Two hardened steel gears of 17 teeth, module 0.3 and 20° pressure angle, stand 11.4 mm apart in a small actuator; this gear links them from the midpoint of that line. Their teeth are 1.8 wide. It turns at up to 1,620 rpm on a ball bearing of 2 × 4 × 1.2, which should sit in the middle of the tooth width and has an inner ring 2.6 across. The room round it is 7.5 in diameter. At peak each mesh presses with 10 N, so the bearing carries 20 N. The finest hob available for these 1,000 gears a year is module 0.3.

Centres of 5.7 at module 0.3 call for 38 teeth in a pair, so this gear has 21. It measures 6.9 over the tips, which leaves 0.3 all round.

With 10 N on a 1.8 face, tooth bending is 10 / (1.8 × 0.3 × 0.33) = 56 MPa. Phosphor bronze carries that unhardened and runs well against hard steel.

The bearing's seat is 4.02 across and 1.5 deep, and ends at a 0.3 lip. That puts the 1.2 wide bearing in the middle of the teeth, so the load does not tip it. The 3.5 hole in the lip clears the inner ring, and the outer ring is bonded in. Seat and tip diameter are turned in one chucking, then the teeth are hobbed 0.04 thinner than half the pitch. The steel gears' teeth are thinned as much, so each mesh has 0.08 of backlash. About 0.76 of metal remains under the tooth roots.

CAD program (build123d, mm):

```python
"""Idler gear."""

from math import acos, cos, radians, sin, tan
from build123d import *

EDGE_BREAK = 0.1
MODULE = 0.3
IDLER_TEETH = 21
BACKLASH = 0.04
PRESSURE_ANGLE = 20
FACE_W = 1.8
IDLER_BEARING_D = 4
IDLER_BEARING_W = 1.2
IDLER_PLAY = 0.02
IDLER_LIP_D = 3.5
IDLER_LIP = (FACE_W - IDLER_BEARING_W) / 2


def turned(points):
    """The solid of a half section of (radius, z) points."""
    with BuildPart() as piece:
        with BuildSketch(Plane.XZ):
            Polygon(*points, align=None)
        revolve(axis=Axis.Z)
    return piece.part


def hole(diameter, depth, lead_in=0, point=True):
    """What a 140 degree drill or a flat-bottomed tool takes out below z = 0."""
    r = diameter / 2
    mouth = [(r + lead_in, 0), (r, -lead_in)] if lead_in else [(r, 0)]
    return turned([(0, 0), *mouth, (r, -depth), (0, -depth - r * tan(radians(20)) * point)])


def cut(tool, places, face=Pos()):
    """Takes the tool out of the piece in hand, at each place on a face."""
    add([face * Pos(*place) * tool for place in places], mode=Mode.SUBTRACT)


def tip_diameter(teeth):
    return MODULE * (teeth + 2)


def gear_outline(teeth):
    """Involute teeth, the first on +X."""
    pitch_r, alpha = MODULE * teeth / 2, radians(PRESSURE_ANGLE)
    base_r, tip_r, root_r = pitch_r * cos(alpha), tip_diameter(teeth) / 2, pitch_r - 1.25 * MODULE
    half_at_base = radians(90 / teeth) - BACKLASH / 2 / pitch_r + tan(alpha) - alpha

    def half_angle(r):
        pressure = acos(min(base_r / r, 1))
        return half_at_base - tan(pressure) + pressure

    def polar(r, angle):
        return r * cos(angle), r * sin(angle)

    flank = [base_r + (tip_r - base_r) * k / 4 for k in range(5)]
    with BuildSketch() as wheel:
        with BuildLine():
            for k in range(teeth):
                middle, step = radians(360 * k / teeth), radians(360 / teeth)
                for side in (-1, 1):
                    Line(*[polar(r, middle + side * half_at_base) for r in (root_r, base_r)])
                    Spline(*[polar(r, middle + side * half_angle(r)) for r in flank])
                ThreePointArc(*[polar(tip_r, middle + side * half_angle(tip_r)) for side in (-1, 0, 1)])
                ThreePointArc(*[polar(root_r, middle + a) for a in (half_at_base, step / 2, step - half_at_base)])
        make_face()
    return wheel.sketch


with BuildPart() as gear:
    extrude(gear_outline(IDLER_TEETH), amount=-FACE_W)
    cut(hole(IDLER_BEARING_D + IDLER_PLAY, FACE_W - IDLER_LIP, EDGE_BREAK, point=False), [(0, 0)])
    Hole(IDLER_LIP_D / 2)

result = gear.part
```
